Two drive tubes run one inside the other through a robot's forearm. This belt pulley turns the outer tube and also carries the inner tube's bearing.

Datum z 0: rear face of the outer tube's bearing; its inner ring is 59.6 mm across. A fixed plate with a 72 mm opening surrounds the pulley up to z 3.

- Outer tube: steel, 50 mm outside, 40 inside, ending at z 25. A 6 mm key, 1.5 proud, is centred at z 13.
- Inner tube's bearing: 35 × 55 × 10, from z 29 to 39, to be held both ways.
- Belt: 5M round-tooth, 15 wide, middle at z 35. The motor pulley has 48 teeth; speeds are equal.
- Belt guide rings: 64 bore, 83 outside, at z 26–27 and 43–44.
- Next pulley's ring begins at z 48.

Peak torque 9 Nm, up to 4,333 rpm, 50 K warmer than at assembly. Dry. 800 a year.

Equal speeds call for 48 teeth, a rim of 75.3 mm diameter. I turn the pulley from 7075-T6 for low inertia at 4,333 rpm, mill the round grooves, broach the keyway and hard-anodise it against belt wear.

The nose is 58 mm in diameter, so it touches only the bearing's inner ring. The 62 mm hub then passes through the fixed plate with 5 mm to spare all round.

The bore is 49.91 mm, shrunk onto the 50 mm tube. When 50 K warmer, aluminium outgrows steel by 50 × 50 × 0.000011 = 0.028 mm, so 0.06 mm of interference remains. The keyway adds a positive drive.

Behind the tube the bore steps up to 54.96 mm at z 29. That shoulder stops the inner tube's bearing in front, and a 58 mm groove at z 39 takes a circlip behind it. About 6 mm of metal remains between this groove and the belt grooves. Seats of 64.04 mm at both ends of the rim hold the guide rings by a press fit.

CAD program (build123d, mm):

```python
"""A4 pulley."""

import math
from collections import namedtuple
from build123d import *

LEAD_IN = 0.8
TIGHT = 0.02
Motor = namedtuple("Motor", "square flange body length pilot circle screw shaft stub key key_high")
WRIST_MOTOR = Motor(126, 12, 120, 160, 110, 145, 8, 24, 50, 8, 3)
TUBE_BEARING_Y, INNER_BEARING_Y = 212, 257  # the front faces of the bearings of the A4 and the A5 tube
A4_BELT_Y = 263
FORK_BEARING = (120, 170, 20)
PULLEY_WIDTH = 18
KEY_DEPTH = 2.5
KEY_HIGH = 4
KEY_PLAY = 0.04
Key = namedtuple("Key", "length high depth")
KEYS = {4: Key(16, KEY_HIGH, KEY_DEPTH), 6: Key(14, KEY_HIGH, KEY_DEPTH), 10: Key(22, 8, 5)}  # DIN 6885, by width
BELT_PITCH, CORD_RISE, GROOVE_R, GROOVE_DEPTH, GROOVE_TIP = 5, 0.57, 1.6, 2.2, 0.5
SMALL_TEETH, LARGE_TEETH = 40, 48
SMALL_R, LARGE_R = (round(BELT_PITCH * teeth / math.tau - CORD_RISE, 2) for teeth in (SMALL_TEETH, LARGE_TEETH))
SMALL_FLANGE, LARGE_FLANGE = (56, 71), (64, 83)
Tube = namedtuple("Tube", "d bore front rear")
A4_TUBE = Tube(50, 40, -319, 253)
BEARINGS = {"6001": (12, 28, 8), "6301": (12, 37, 12), "6005": (25, 47, 12), "6007": (35, 62, 14), "6010": (50, 80, 16), "61907": (35, 55, 10), "61816": (80, 100, 10),
            "12020": FORK_BEARING}
Circlip = namedtuple("Circlip", "name groove slot thick width")
BORE_CLIP = Circlip("DIN 472 55x2", 58, 2.15, 2, -4.5)


def spot(axis, level, u=0, v=0):
    """The point at that level along an axis; u and v are the other two coordinates in the order x, y, z."""
    return {"X": Vector(level, u, v), "Y": Vector(u, level, v), "Z": Vector(u, v, level)}[axis[-1]]


def way(name):
    return spot(name, -1 if name[0] == "-" else 1) if isinstance(name, str) else Vector(name).normalized()


def polar(r, angle, about=(0, 0)):
    return about[0] + r * math.cos(math.radians(angle)), about[1] + r * math.sin(math.radians(angle))


def facing(out, at=(0, 0, 0), x=None):
    """The place whose z looks along out."""
    return Plane(at, z_dir=way(out), x_dir=way(x) if x else None).location


def taut(axis, level, circles, grow=0):
    """The face inside a band drawn anticlockwise round circles (u, v, r); a negative r is a hollow curve."""
    circles = [(u, v, r + grow) for u, v, r in circles]
    normals = [math.degrees(math.atan2(b[1] - a[1], b[0] - a[0]) - math.acos((a[2] - b[2]) / math.dist(a[:2], b[:2])))
               for a, b in zip(circles, circles[1:] + circles[:1])]
    on = lambda c, angle: spot(axis, level, *polar(c[2], angle, c))
    edges = []
    for k, c in enumerate(circles):
        come, go = normals[k - 1], normals[k]
        sweep = (go - come) % 360 if c[2] > 0 else -((come - go) % 360)
        edges.append(Edge.make_three_point_arc(on(c, come), on(c, come + sweep / 2), on(c, go)))
        edges.append(Edge.make_line(on(c, go), on(circles[(k + 1) % len(circles)], go)))
    return Face(Wire(edges))


def cornered(points, place):
    """The face inside corners (a, b) or (a, b, radius); place turns a and b into a point."""
    corners, stretches = [place(*p[:2]) for p in points], []
    for k, p in enumerate(points):
        here = corners[k]
        if len(p) == 2:
            stretches.append([here])
            continue
        back, on = (corners[k - 1] - here).normalized(), (corners[(k + 1) % len(points)] - here).normalized()
        half = math.radians(back.get_angle(on)) / 2
        run = p[2] / math.tan(half)
        stretches.append([here + back * run, here + (back + on).normalized() * (p[2] / math.sin(half) - p[2]), here + on * run])
    edges = []
    for this, following in zip(stretches, stretches[1:] + stretches[:1]):
        edges += [Edge.make_three_point_arc(*this)] if len(this) == 3 else []
        edges.append(Edge.make_line(this[-1], following[0]))
    return Face(Wire(edges))


def pulley_pitch(tip, teeth, offset=0):
    """One pitch of a 5M pulley as four arcs (start, end, centre): tip radius, groove, tip radius and land. The groove lies on +x."""
    deep, high = tip - GROOVE_DEPTH + GROOVE_R, tip - GROOVE_TIP
    angle = math.degrees(math.acos((deep ** 2 + high ** 2 - (GROOVE_R + GROOVE_TIP) ** 2) / (2 * deep * high)))
    groove, corners = Vector(deep, 0), [Vector(polar(high, side * angle)) for side in (-1, 1)]
    flanks = [groove + (corner - groove).normalized() * (GROOVE_R - offset) for corner in corners]
    first, second, third = (Vector(polar(tip + offset, a)) for a in (-angle, angle, 360 / teeth - angle))
    return [(first, flanks[0], corners[0]), (*flanks, groove), (flanks[1], second, corners[1]), (second, third, Vector())]


def pulley_face(tip, teeth, level):
    arcs = pulley_pitch(tip, teeth)
    middles = [centre + (start + end - centre * 2).normalized() * (start - centre).length for start, end, centre in arcs]
    middles[1] = Vector(tip - GROOVE_DEPTH, 0)
    pitch = [Edge.make_three_point_arc(start, middle, end) for (start, end, _), middle in zip(arcs, middles)]
    return Face(Wire([Pos(0, 0, level) * Rot(0, 0, 360 * k / teeth) * edge for k in range(teeth) for edge in pitch]))


CUT = Mode.SUBTRACT


def spun(axis, profile, about=(0, 0), mode=Mode.ADD):
    """Revolves a half section of (radius, level) corners."""
    section = cornered(profile, lambda r, level: spot(axis, level, *polar(r, 7, about)))
    revolve(section, Axis(spot(axis, 0, *about), spot(axis, 1)), mode=mode)


def rod(axis, d, start, end, about=(0, 0), bore=0, mode=Mode.ADD):
    spun(axis, [(bore / 2, start), (d / 2, start), (d / 2, end), (bore / 2, end)], about, mode)


def slab(axis, circles, start, end, grow=0, mode=Mode.ADD):
    extrude(taut(axis, start, circles, grow), abs(end - start), dir=spot(axis, end - start).normalized(), mode=mode)


def prism(axis, points, start, end, mode=Mode.ADD):
    extrude(cornered(points, lambda u, v: spot(axis, start, u, v)), abs(end - start), dir=spot(axis, end - start).normalized(), mode=mode)


def block(x0, x1, y0, y1, z0, z1, mode=Mode.ADD):
    prism("Z", [(x0, y0), (x1, y0), (x1, y1), (x0, y1)], z0, z1, mode)


Seat = namedtuple("Seat", "name out spots d top floor cored fit island", defaults=(0, False, 0))
Flank = namedtuple("Flank", "name out path top floor d")


def pilot_hole(h):
    """Diameter and full depth of the drilled hole."""
    if h.kind == "tap":
        return round(h.d - h.pitch, 2), h.depth + (0 if h.through else h.spare * h.pitch)
    if h.kind == "ream":
        return round(h.d - 0.15, 2) if h.d < 13 else round(h.d) - 0.25, h.depth + (0 if h.through else 1.5)
    return h.d, h.depth


def machine(features):
    """Cuts seats, flanks and holes into the part that is being built."""
    cutters = []
    for f in features:
        if isinstance(f, Flank):
            slab(f.out, [(*at, f.d / 2) for at in f.path], f.floor, f.top, mode=CUT)
            continue
        if isinstance(f, Seat):
            r, deep, lead = f.d / 2, abs(f.top - f.floor), LEAD_IN
            wall = [(r, -lead), (r + lead + 0.1, 0.1)] if f.fit and not f.island else [(r, 0.1)]
            profile, mouths = [(f.island / 2, -deep), (r, -deep), *wall, (f.island / 2, 0.1)], [spot(f.out, f.top, *s) for s in f.spots]
        else:
            d, deep = pilot_hole(f)
            step = [(d / 2, -deep), (d / 2, -f.depth), (f.d / 2, -f.depth)] if f.kind == "tap" else [(f.d / 2, -deep)]
            floor = [(0, -deep - 1), (f.d / 2, -deep - 1)] if f.through else [(0, -deep - 0.3 * d), *step]
            profile, mouths = [*floor, (f.d / 2, 1), (0, 1)], f.at
        cutter = Solid.revolve(cornered(profile, lambda r, z: Vector(r, 0, z)), 360, Axis.Z)
        cutters += [cutter.moved(facing(f.out, at)) for at in mouths]
    if cutters:
        add(cutters, mode=CUT)


RETAINER_Y = TUBE_BEARING_Y + BEARINGS["6010"][2]
Turned = namedtuple("Turned", "outside inside keyways grooves nose recesses", defaults=((), (), (), 0, ()))
EDGE = 0.5


def stepped(steps, sign):
    """The (radius, z) corners of a run of steps, with a chamfer on each edge that stands out."""
    points, z = [], 0
    for k, (d, end) in enumerate(steps):
        rises = [sign * (d - steps[n][0]) / 2 if 0 <= n < len(steps) else 9 for n in (k - 1, k + 1)]
        first, last = (d > 0 and rise > EDGE for rise in rises)
        edge = min(EDGE, (end - z) / 4)
        points += [(d / 2 - sign * edge, z), (d / 2, z + edge)] if first else [(d / 2, z)]
        points += [(d / 2, end - edge), (d / 2 - sign * edge, end)] if last else [(d / 2, end)]
        z = end
    return points


def turned(shape):
    length = shape.outside[-1][1]
    inside = stepped(shape.inside or [(0, length)], -1)
    spun("Z", stepped(shape.outside, 1) + inside[::-1])
    for d, start, end in shape.grooves:
        rod("Z", d + 10, start, end, bore=d, mode=CUT)
    for d, start, end in shape.recesses:
        rod("Z", d, start, end, mode=CUT)
    if shape.nose:
        r = shape.outside[-1][0] / 2
        spun("Z", [(r + 1, length - shape.nose - 1), (r + 1, length + 1), (r - shape.nose - 1, length + 1)], mode=CUT)
    for width, z, d in shape.keyways:
        slab("X", key_outline(width, z), d / 2 - KEYS[width].depth, d, mode=CUT)


def key_outline(width, z=0, length=None):
    length = length or KEYS[width].length
    return [(0, z + side * (length - width) / 2, width / 2) for side in (-1, 1)]


def hub_keyway(bore, high=KEY_HIGH - KEY_DEPTH):
    """How far from the axis a hub's keyway reaches."""
    return round(bore) / 2 + high + 0.2


def broached(shape, width, high=KEY_HIGH - KEY_DEPTH):
    block(0, hub_keyway(shape.inside[0][0], high), -(width + KEY_PLAY) / 2, (width + KEY_PLAY) / 2, -1, shape.outside[-1][1] + 1, CUT)


SMALL_SEAT, LARGE_SEAT = (flange[0] + 2 * TIGHT for flange in (SMALL_FLANGE, LARGE_FLANGE))
INNER_BEARING_BACK = INNER_BEARING_Y + BEARINGS["61907"][2]
A4_PULLEY_Y = RETAINER_Y


def pulley_rim(middle):
    """The teeth between the seats of their two flanges."""
    start = middle - PULLEY_WIDTH / 2
    return [(LARGE_SEAT, start + 1), (2 * LARGE_R, start + PULLEY_WIDTH - 1), (LARGE_SEAT, start + PULLEY_WIDTH)]


A4_RIM = A4_BELT_Y - A4_PULLEY_Y
A4_PULLEY = Turned([(58, 2), (62, A4_RIM - PULLEY_WIDTH / 2), *pulley_rim(A4_RIM)], [(A4_TUBE.d - 0.09, INNER_BEARING_Y - A4_PULLEY_Y), (BEARINGS["61907"][1] - 2 * TIGHT, A4_RIM + PULLEY_WIDTH / 2)],
                   recesses=[(BORE_CLIP.groove, INNER_BEARING_BACK - A4_PULLEY_Y, INNER_BEARING_BACK + BORE_CLIP.slot - A4_PULLEY_Y)])


def tooth_span(shape):
    """From where to where the largest diameter runs."""
    k = max(range(len(shape.outside)), key=lambda n: shape.outside[n][0])
    return shape.outside[k - 1][1] if k else 0, shape.outside[k][1]


def toothed(shape, face, depth, key=0, cuts=()):
    tip, (start, end) = max(shape.outside)[0], tooth_span(shape)
    core = tip - 2 * depth - 0.4
    with BuildPart() as piece:
        turned(shape._replace(outside=[(core if d == tip else d, z) for d, z in shape.outside]))
        extrude(Face(face.outer_wire(), [Wire.make_circle(core / 2 - 0.7, Plane.XY.offset(start))]), end - start, dir=(0, 0, 1))
        if key:
            broached(shape, key, WRIST_MOTOR.key_high if round(key) == WRIST_MOTOR.key else KEY_HIGH - KEY_DEPTH)
        machine(cuts)
    return piece.part


shape = A4_PULLEY
teeth = LARGE_TEETH
key = 6
cuts = ()

result = toothed(shape, pulley_face(max(shape.outside)[0] / 2, teeth, tooth_span(shape)[0]), GROOVE_DEPTH, key, cuts)
```
